The base of a grinding robot has a cast connector box at its rear. This part closes the top of the box against metal dust and comes off for wiring work.

Positions are in mm from the robot's vertical axis: first rearward, then to each side.

- The opening's corners lie near (602, ±236), (478, ±236) and (428, ±156).
- The box's top edge runs through (628, ±261), (464, ±261) and (410, ±174). The part may stand out at most 2 mm beyond it.
- The machined face continues forward to 345.
- M6 threads in the box: (615, ±85), (612, ±246), (474, ±248), (364, ±158) and (364, 0).
- A 1.5 mm rubber gasket lies between, squeezed to 1.2.
- Fitters handle it bare-handed.
- 400 a year.

The lid only has to press a gasket evenly and keep grit out, so a flat sheet does the job. I use 3 mm S235, laser-cut and painted.

The outline follows the box's top edge, so nothing overhangs to catch a sleeve or a cable. At the front it ends at 348 mm, 16 mm past the last screws and still on the machined face. The corners are rounded by 8 to 29 mm.

Nine 6.6 mm holes match the threads in the box. The widest gap between neighbouring screws is 170 mm, at the rear edge. M6 × 12 screws pass 3 mm of sheet and 1.2 mm of gasket, which leaves nearly 8 mm in the iron.

Both edges of the outline are broken after cutting, because the lid is lifted off by hand and paint holds poorly on a sharp edge.

CAD program (CadQuery, mm):

```python
"""Base lid. x points forward from the robot's vertical axis, so the brief's rearward distances are negative here; z = 0 is the box's machined face."""

import cadquery as cq

CLEARANCE = {3: 3.4, 4: 4.5, 5: 5.5, 6: 6.6, 8: 9, 10: 11, 12: 13.5, 16: 17.5, 20: 22, 24: 25}
GASKET_GAP = 1.2


def both_sides(half):
    """Corners on the -y side, followed by their mirror images."""
    return [*half, *[(x, -y, *r) for x, y, *r in reversed(half) if y]]


BOX_REAR = -632
LID_PLAN, LID_T = [(BOX_REAR + 4, -261, 14), (-464, -261, 21), (-410, -174, 29), (-348, -174, 8)], 3
LID_BOLTS = both_sides([(-615, -85), (-612, -246), (-474, -248), (-364, -158), (-364, 0)])

lid = (
    cq.Workplane("XY", origin=(0, 0, GASKET_GAP))
    .polyline([(x, y) for x, y, r in both_sides(LID_PLAN)])
    .close()
    .extrude(LID_T)
)
for corner_x, _, radius in LID_PLAN:
    lid = lid.edges("|Z").filter(lambda e: abs(e.Center().x - corner_x) < 0.1).fillet(radius)

result = (
    lid.faces(">Z")
    .workplane(origin=(0, 0, 0))
    .pushPoints(LID_BOLTS)
    .hole(CLEARANCE[6])
)
```
